The robot's terminal has a 2 mm front panel, 284.6 × 166.6 mm with 12.3 mm corners, and devices bonded behind it. This part frames the panel and joins it to the housing at the back.

From the panel's centre, seen from the front, the devices are (display and readers with 3 mm corners):
- display, 202 × 128 mm, 5 mm deep, at (−28, −1)
- fingerprint reader, 20 × 26 mm, 7 mm deep, at (106, 30)
- card reader, 40 × 44 mm, 5 mm deep, at (106, −31)
- face camera, its 30 × 8 mm body bonded to the back of this part, 4.8 mm barrel from behind, at (−28, 68)

The card reader works at 13.56 MHz, and a closed metal ring round it would weaken it. The housing is 272 × 152 mm and comes up from behind with four M3 screws at (±110, ±70). The panel's edge must be protected, and no screw may show. It should look like metal, resist flame and be wiped daily. 300 a year.

The card reader rules out a metal frame, so this one is flame-retardant ABS with silver paint. At 300 a year I mill it from plate in one set-up; a mould would have to pay for itself on a simple flat part.

The depth follows from the deepest device: 2 mm of panel and 7 mm of fingerprint reader make 9 mm. The panel lies in a recess with 0.2 mm of play all round, and a 1.5 mm edge guards it. That gives an outside of 288 × 170 mm with 14 mm corners.

Display and readers each have their own opening, 1 mm larger on every side, so the bonded panel drops in without exact placing. Between the openings the plate stays whole and supports the panel. The camera looks through a 5 mm hole.

Four 4 mm holes take M3 inserts melted in from behind. The panel covers their front ends, so no screw shows.

The part in OpenSCAD (millimetres):

```openscad
// Screen rim. Plastic, painted silver, so that no metal lies round the card reader's coil.

$fn = 96;

SCREEN_W = 288;
SCREEN_H = 170;
SCREEN_R = 14;
SCREEN_RIM_T = 9;
RIM_WALL = 1.5;
BEZEL_T = 2;
DISPLAY_AT = [-28, -1];
DISPLAY_CASE = [202, 128, 5];
LENS_AT = [-28, 68];
FINGER_AT = [106, 30];
CARD_AT = [106, -31];
FINGER_CASE = [20, 26, 7];
CARD_CASE = [40, 44, 5];
BACK_GRID = [220, 140];
eps = 0.01;

function four(x, y) = [[x, y], [-x, y], [-x, -y], [x, -y]];

function grid(centre, pitch) = [for (p = four(pitch[0] / 2, pitch[1] / 2)) centre + p];

// Holes right through along z.
module holes(points, d) {
    for (p = points)
        translate([p[0], p[1], -SCREEN_RIM_T - eps])
            cylinder(d = d, h = SCREEN_RIM_T + 2 * eps);
}

// A rectangular pad or pocket between two heights.
module block(l, w, z0, z1, centre = [0, 0], r) {
    translate([centre[0], centre[1], z0])
        linear_extrude(z1 - z0)
            offset(r = r)
                square([l - 2 * r, w - 2 * r], center = true);
}

difference() {
    block(SCREEN_W, SCREEN_H, -SCREEN_RIM_T, 0, r = SCREEN_R);
    block(SCREEN_W - 2 * RIM_WALL, SCREEN_H - 2 * RIM_WALL, -BEZEL_T, eps, r = SCREEN_R - RIM_WALL);
    for (part = [[DISPLAY_AT, DISPLAY_CASE], [FINGER_AT, FINGER_CASE], [CARD_AT, CARD_CASE]])
        block(part[1][0] + 2, part[1][1] + 2, -SCREEN_RIM_T - eps, 2 * eps, part[0], r = 3.5);
    holes([LENS_AT], 5);
    holes(grid([0, 0], BACK_GRID), 4);
}
```
